A servo's second reduction wheel has to mesh low down but drive a pinion that sits above a fixed post. The post is 7.2 mm across and rises 3.3 mm above the underside of the wheel's teeth, which is the datum. An 11-tooth pinion of module 0.3, shift +0.4, drives the wheel at 9 mm centres. The gears below and above its rim leave it the space from −0.15 to 1.35 mm. The wheel carries a ten-tooth pinion of module 0.4, shift +0.4, which turns on a pin in the post, starts at 3.35 mm and must be free above 5.3 mm. It passes 0.31 N m at stall and turns at up to 1,900 rpm, in grease. 3,000 a year.

A flat wheel can't reach its pinion past the post, so this one is a bell: teeth on the rim, a tube over the post, and a crown that holds the pinion.

The driving pinion and the centres give 49 teeth with a shift of −0.4, 15.06 mm over the tips. The face is 1.2 mm, which leaves 0.15 mm to the gears on either side. The tube is 7.8 mm inside, 0.3 mm clear of the post all round, with a 0.8 mm wall.

The crown is 1.6 mm thick, from 3.45 to 5.05 mm. Its toothed hole takes the pinion's shortened teeth, which carry the 0.31 N m. The hole is 0.01 mm tight on their ground tips, so the wheel stays put and runs true. A countersink leads the pinion in from above.

The blank is turned from both ends in 16MnCr5, then broached, hobbed and case-hardened. Hardening can move the hole by as much as its 0.01 mm fit, so the pinion's tips are ground last, to the hole as measured. The teeth are thinned by 0.015 mm for backlash.

CAD program (build123d, mm):

```python
"""Wheel 2. A bell over the fixed post, with its teeth on the rim.

The part's z = 0 is the underside of its teeth; DECK, BELL_TOP and the names in _Z are heights above the servo's base.
"""

import math
from collections import namedtuple
from build123d import *

LEAD_IN = 0.2
Gear = namedtuple("Gear", "module teeth shift backlash")
PRESSURE_ANGLE, SHIFT, BACKLASH = 20, 0.4, 0.015  # only the wheels are thinned; with the play on the pins, 0.43 deg at the output
WHEEL_2 = Gear(0.3, 49, -SHIFT, BACKLASH)
PINION_2 = Gear(0.4, 10, SHIFT, 0)
STUB_PRESS, STUB_ROOT_PLAY, STUB_MOUTH, STUB_CONE = 0.01, 0.06, 0.1, 120  # each wheel is pressed on the ground tips of its pinion's shortened teeth
DECK = 13.6
END_PLAY, GEAR_GAP = 0.05, 0.15
WHEEL_1_T = 0.7
WHEEL_2_T = 1.2
GEAR_1_Z = DECK + 2 * END_PLAY
WHEEL_2_Z = GEAR_1_Z + WHEEL_1_T + GEAR_GAP
BELL_D, BELL_BORE, BELL_TOP, BELL_T = 9.4, 7.8, 19.6, 1.6
UP = (Align.CENTER, Align.CENTER, Align.MIN)


def polar(r, degrees):
    return r * math.cos(math.radians(degrees)), r * math.sin(math.radians(degrees))


def half_section(points):
    """The section of a turned piece from (diameter, z) points."""
    with BuildSketch(Plane.XZ) as section:
        with BuildLine():
            Polyline([(d / 2, z) for d, z in points], close=True)
        make_face()
    return section.sketch


def bore_section(*steps, lead_in=LEAD_IN):
    """The section of a stepped hole: (diameter, z) of its mouth, then (diameter, z of its floor) for each step."""
    (mouth, z), way = steps[0], math.copysign(1, steps[1][1] - steps[0][1])
    points, z = [(0, z), (mouth + 2 * lead_in, z)], z + way * lead_in
    for d, floor in steps[1:]:
        points, z = points + [(d, z), (d, floor)], floor
    return half_section(list(dict.fromkeys(points + [(0, z)])))


def tip_d(gear):
    return gear.module * (gear.teeth + 2 + 2 * gear.shift)


def root_d(gear):
    return gear.module * (gear.teeth - 2.5 + 2 * gear.shift)


def stub_d(gear):
    return tip_d(gear) - 2 * gear.module


def tooth_gaps(gear, root=None):
    """All gaps of an involute gear, with a tooth on +X."""
    pressure = math.radians(PRESSURE_ANGLE)
    base_r, root_r, out_r = gear.module * gear.teeth / 2 * math.cos(pressure), (root or root_d(gear)) / 2, tip_d(gear) / 2 + 0.02
    half_tooth = (math.pi / 2 + 2 * gear.shift * math.tan(pressure) - gear.backlash / gear.module) / gear.teeth + math.tan(pressure) - pressure

    def flank(r, side):
        roll = math.acos(min(base_r / r, 1))
        return polar(r, side * (180 / gear.teeth - math.degrees(half_tooth - math.tan(roll) + roll)))

    foot, shares = (0.3, ((0, 0.2, 0.45), (0.45, 0.7, 1))) if gear.teeth < 17 else (0.35, ((0, 0.5, 1),))
    foot_r = root_r + foot * gear.module
    with BuildSketch() as gap:
        with BuildLine():
            ThreePointArc(flank(foot_r, -1), (root_r, 0), flank(foot_r, 1))
            for side in (1, -1):
                for arc in shares:
                    ThreePointArc([flank(foot_r + share * (out_r - foot_r), side) for share in arc])
            Polyline(flank(out_r, 1), (out_r + gear.module, 0), flank(out_r, -1))
        make_face()
    return Sketch([place * gap.face() for place in PolarLocations(0, gear.teeth, 180 / gear.teeth)])


def stub_hole(pinion):
    """The toothed hole of a wheel: tight on the tips of the stub, close on its flanks and clear of its roots."""
    gaps = tooth_gaps(pinion, root_d(pinion) + STUB_ROOT_PLAY)
    with BuildSketch() as hole:
        Circle((stub_d(pinion) - STUB_PRESS) / 2)
        add(gaps, mode=Mode.SUBTRACT)
    return hole.sketch


def stub_lead_in(pinion, z, way=-1):
    """The section of the countersink that leads the stub into that hole."""
    mouth = stub_d(pinion) + STUB_MOUTH
    return half_section([(0, z), (mouth, z), (0, z + way * mouth / 2 / math.tan(math.radians(STUB_CONE / 2)))])


top = BELL_TOP - WHEEL_2_Z
with BuildPart() as part:
    Cylinder(tip_d(WHEEL_2) / 2, WHEEL_2_T, align=UP)
    extrude(tooth_gaps(WHEEL_2), WHEEL_2_T, mode=Mode.SUBTRACT)
    Cylinder(BELL_D / 2, top, align=UP)
    chamfer(part.edges().sort_by(Axis.Z)[-1], LEAD_IN)
    revolve(bore_section((BELL_BORE, 0), (BELL_BORE, top - BELL_T)), Axis.Z, mode=Mode.SUBTRACT)
    revolve(stub_lead_in(PINION_2, top), Axis.Z, mode=Mode.SUBTRACT)
    extrude(stub_hole(PINION_2), top, mode=Mode.SUBTRACT)

result = part.part
```
